Holds a combat robot's battery above its two servos. Datum: centreline, 1 mm above the servo cases; x rearward, z up. One a year.

- Six cells, 10.5 × 22 mm, lying along x, centred at x = 0, y = ±5.25, ±15.75 and ±26.25, z = 6.75. Joined by soldered links before fitting.
- Two rubber bands, 2 × 0.9 mm, round cells and tray at x = ±6.8.
- Servo tops: z = −1, from y = ±16.3 outward, x = −11.7 to 11.1.
- Seats at z = −8.6, with 2.4 mm holes open from below through 3 mm: (−14.2, ±13.5) and (13.6, 0). Servo leads pass beside the rear one.
- Power socket, 13 × 4.6 × 3.4 mm: bottom of its back end at (1.7, 33, 12.5), mouth turned 102 degrees clockwise from x.
- Loads: 50 N down, 70 N forward, 10 N pull on the socket.

Saddles, legs and a skewed socket holder in one light piece suit powder printing in PA12, with no tooling for a single tray.

The 1.5 mm floor has a window and carries round saddles. Teeth 3 mm high at both ends of the cells take the forward load and stay below the soldered links. Two beams under the floor rest on the servos and carry a hand's push. The bands hook into end notches and run beneath in the 1 mm gap.

Three 5 mm legs stand on the seats, with 1.8 mm pilots for tapping screws from below. The forward load, 15.4 mm above the seats, pulls the rear screw with about 39 N.

A post holds the socket in a glued pocket. It overhangs the end cell, so the seats are cut open at 60 degrees and the soldered row slides in under it. That leaves a neck about 2.5 mm thick, which sees some 11 MPa from the 10 N pull.

CAD program (build123d, mm):

```python
"""Cell tray. The middle of its floor's underside is the origin."""

from math import asin, atan2, copysign, cos, degrees, hypot, radians, sin
from build123d import *

WEAPON_X = -62.5  # weapon axis
DECK_Z = -3  # top of the chassis plate
WHEEL_D = 55
TYRE_T = 1
AXLE_HEIGHT = WHEEL_D / 2 + TYRE_T
SERVO_L, SERVO_W, SERVO_AXIS = 22.8, 12.2, 6.1  # the output's axis is given from the nearer end
SERVO_EAR_PITCH = 27.8
SERVO_MID = SERVO_AXIS - SERVO_L / 2
RAIL_WAIST = 1.5
RAIL_X = SERVO_MID - SERVO_EAR_PITCH / 2, SERVO_MID + SERVO_EAR_PITCH / 2
M2_HOLE = 2.4
HUB_TOP = -6.4
HUB_H = 4.6
BLADE_T = 1
DISC_BOSS_H = 4.2
DISC_Z = HUB_TOP - HUB_H - BLADE_T
DISC_NUT_H = 2  # ISO 4035 M4
SKID_H = 6
SKID_R = 12
SKID_DROP = DISC_BOSS_H + DISC_NUT_H + SKID_H - SKID_R - DISC_Z
LEAN = degrees(asin((AXLE_HEIGHT - SKID_R) / hypot(WEAPON_X, SKID_DROP)) - atan2(SKID_DROP, -WEAPON_X))
CELLS = 6
CELL_D = 10.5
CELL_L = 22
PACK_X = -5
BAND_PITCH = 13.6
TRAY_T, TRAY_L, TRAY_WINDOW, TRAY_NOTCH, TRAY_NOTCH_W = 1.5, 66, 32, 6.7, 3
TOOTH_T, TOOTH_H, TOOTH_FOOT, TOOTH_TOP, TOOTH_PLAY = 1.5, 3, 5.5, 4, 0.3
SADDLE_H, END_STOP_H, END_STOP_L = 2, 2.5, 4
TRAY_FOOT_H, TRAY_FOOT_L, TRAY_FOOT_Y = 1, 3, 30  # on the servos; the bands pass between the two
LEG_D, LEG_Y, LEG_PILOT, LEG_PILOT_DEPTH, LEG_KNEE = 5, 13.5, 1.8, 7.5, 3
POST_L, POST_WALL, POST_BACK, POST_PLAY = 4.5, 1, 1, 0.1
ROW_ENTRY = 60  # the row goes in at this slope, under the post
TRAY_W = CELL_L + TOOTH_PLAY + 2 * TOOTH_T
TRAY_Z = SERVO_W / 2 + TRAY_FOOT_H
TRAY_LEGS = (RAIL_X[0], -LEG_Y), (RAIL_X[0], LEG_Y), (RAIL_X[1], 0)
CELL_Z = TRAY_Z + TRAY_T + CELL_D / 2
CELL_Y = [CELL_D * ((CELLS - 1) / 2 - k) for k in range(CELLS)]
POWER_SOCKET = (13, 4.6, 3.4)
POWER_SOCKET_AT, POWER_SOCKET_TURN = (-3.3, 33, CELL_Z + CELL_D / 2 + 0.5), -102
ON_FLOOR = Align.CENTER, Align.CENTER, Align.MIN
HANGING = Align.CENTER, Align.CENTER, Align.MAX
BODY = Pos(0, 0, AXLE_HEIGHT) * Rot(0, -LEAN, 0)
TRAY = BODY * Pos(PACK_X, 0, TRAY_Z)
POWER_SOCKET_PLACE = BODY * Pos(*POWER_SOCKET_AT) * Rot(0, 0, POWER_SOCKET_TURN)

tongue, frame = BAND_PITCH - TRAY_NOTCH_W, BAND_PITCH + TRAY_NOTCH_W
saddle, leg_z = (TRAY_W - frame) / 2, DECK_Z + RAIL_WAIST - TRAY_Z
legs = [(x - PACK_X, y) for x, y in TRAY_LEGS]
socket_place = TRAY.inverse() * POWER_SOCKET_PLACE
with BuildPart() as tray:
    with BuildSketch():
        Rectangle(TRAY_W, TRAY_L)
        RectangleRounded(frame, TRAY_WINDOW, 2, mode=Mode.SUBTRACT)
        with GridLocations(BAND_PITCH, TRAY_L, 2, 2):
            RectangleRounded(TRAY_NOTCH_W, 2 * TRAY_NOTCH, 0.4, mode=Mode.SUBTRACT)  # the bands hook into these
    extrude(amount=TRAY_T)
    with GridLocations(frame + saddle, 0, 2, 1):
        Box(saddle, TRAY_L, TRAY_T + SADDLE_H, align=ON_FLOOR)
    with GridLocations(0, TRAY_L - END_STOP_L, 1, 2):
        Box(tongue, END_STOP_L, TRAY_T + END_STOP_H, align=ON_FLOOR)
    with GridLocations(0, 2 * TRAY_FOOT_Y, 1, 2):
        Box(tongue, TRAY_FOOT_L, TRAY_FOOT_H, align=HANGING)
    with Locations(socket_place * Pos(-POST_BACK, 0, POWER_SOCKET[2])):
        Box(POST_L, POWER_SOCKET[1] + 2 * POST_WALL, socket_place.position.Z + POWER_SOCKET[2], align=(Align.MIN, Align.CENTER, Align.MAX))
    with Locations(socket_place):
        Box(POST_L, POWER_SOCKET[1] + POST_PLAY, POWER_SOCKET[2], align=(Align.MIN, Align.CENTER, Align.MIN), mode=Mode.SUBTRACT)
    with BuildSketch(Plane.YZ):  # the cells' seats, open the way that the row comes in
        for y in CELL_Y:
            slope = radians(ROW_ENTRY)
            SlotCenterPoint((y - cos(slope) * CELL_D / 4, CELL_Z - TRAY_Z + sin(slope) * CELL_D / 4), (y, CELL_Z - TRAY_Z), CELL_D)
    extrude(amount=TRAY_W, both=True, mode=Mode.SUBTRACT)
    for x in (-TRAY_W / 2, TRAY_W / 2 - TOOTH_T):
        with BuildSketch(Plane.YZ.offset(x)):  # a tooth before and behind each valley stops the cells on both its sides
            with Locations((0, TRAY_T)):
                with GridLocations(CELL_D, 0, CELLS + 1, 1):
                    Trapezoid(TOOTH_FOOT, TOOTH_H, degrees(atan2(2 * TOOTH_H, TOOTH_FOOT - TOOTH_TOP)), align=(Align.CENTER, Align.MIN))
            Rectangle(TRAY_L, 2 * CELL_D, mode=Mode.INTERSECT)
        extrude(amount=TOOTH_T)
    with GridLocations(frame + saddle, 0, 2, 1):  # two beams lie on the servos
        Box(saddle, 2 * CELL_Y[0] + TRAY_FOOT_L, TRAY_FOOT_H, align=HANGING)
    with Locations(((frame + saddle) / 2, 0)):  # the rear one is deeper at its single leg; the leads pass under the other
        Box(saddle, TRAY_WINDOW, LEG_KNEE, align=HANGING)
    for x, y in legs:
        with Locations((x, y, leg_z)):
            Cylinder(LEG_D / 2, TRAY_T - leg_z, align=ON_FLOOR)
        with Locations(((x + copysign(frame / 2, x)) / 2, y, -LEG_KNEE)):
            Box(abs(x) - frame / 2, LEG_D, LEG_KNEE + TRAY_T, align=ON_FLOOR)
        with Locations(Location((x, y, leg_z), (180, 0, 0))):
            CounterSinkHole(LEG_PILOT / 2, M2_HOLE / 2, LEG_PILOT_DEPTH, 90)

result = tray.part
```
